Ten of these hold a picking robot's deck above its base plate, so 500 are needed a year. Measured up from the base plate's upper face, the deck's underside lies at 176 mm. The base plate is steel, 5 mm thick, with a 12.3 mm hole on the part's axis, and nothing may stand out below it. From above, an M8 screw on the same axis reaches up to 15 mm into the part. The worst-placed ones carry the robot's mast: when somebody leans on it, they are pushed or pulled along their axis with 2.3 kN. They stand indoors, under covers.

The load runs along the axis, so a plain round bar does the job. I take 20 mm bright S235, which welds well and needs no turning on its outside. Around the M8 thread about 264 mm² remain, and 2.3 kN makes 9 MPa there. What the diameter really buys is a broad shoulder to stand on and room for a weld round the foot.

A 12 mm spigot, 5 mm long, drops into the base plate's hole and ends flush with its underside. It places the post without a jig, and the shoulder sets it upright. The shoulder-to-top length is 176 mm, the one size that matters, since all ten must carry the deck at one level.

The M8 thread is 18 mm deep, so a screw that enters by 15 mm never bottoms. Both ends have small chamfers to lead in.

The model, in build123d:

```python
"""Frame post."""

import functools
import math
from build123d import *

CHASSIS_Z = 122
CHASSIS_T = 5
CHASSIS_TOP = CHASSIS_Z + CHASSIS_T
POST_D = 20
POST_SPIGOT_D = 12
PLATE_Z = 303
PITCH = {3: 0.5, 4: 0.7, 5: 0.8, 6: 1, 8: 1.25}
TAP_DEPTH = {4: 10, 5: 12, 6: 17, 8: 18}  # of blind threads
CHAMFER = 0.5


def tan(degrees):
    return math.tan(math.radians(degrees))


def turned(profile, broken=()):
    """A turned body from its (radius, z) profile, with lead-in chamfers at the corners whose numbers are given."""
    with BuildPart() as body:
        with BuildSketch(Plane.XZ) as section:
            Polygon(*profile, align=None)
            if broken:
                chamfer([section.vertices().sort_by_distance(profile[k])[0] for k in broken], CHAMFER)
        revolve()
    return body.part


@functools.cache
def tapped(d, depth=None):
    """A blind thread from z = 0 down, with the drilled hole that runs on below it."""
    depth = depth or TAP_DEPTH[d]
    core, floor = (d - PITCH[d]) / 2, -depth - 4 * PITCH[d]
    return turned([(0, 0), (0, floor - core * tan(31)), (core, floor), (core, -depth), (d / 2, -depth), (d / 2, 0)])


length, spigot = PLATE_Z - CHASSIS_TOP, POST_SPIGOT_D / 2
with BuildPart() as post:
    add(turned([(0, -CHASSIS_T), (spigot, -CHASSIS_T), (spigot, 0), (POST_D / 2, 0), (POST_D / 2, length), (0, length)], (1, 4)))
    with Locations((0, 0, length)):
        add(tapped(8), mode=Mode.SUBTRACT)

result = post.part
```
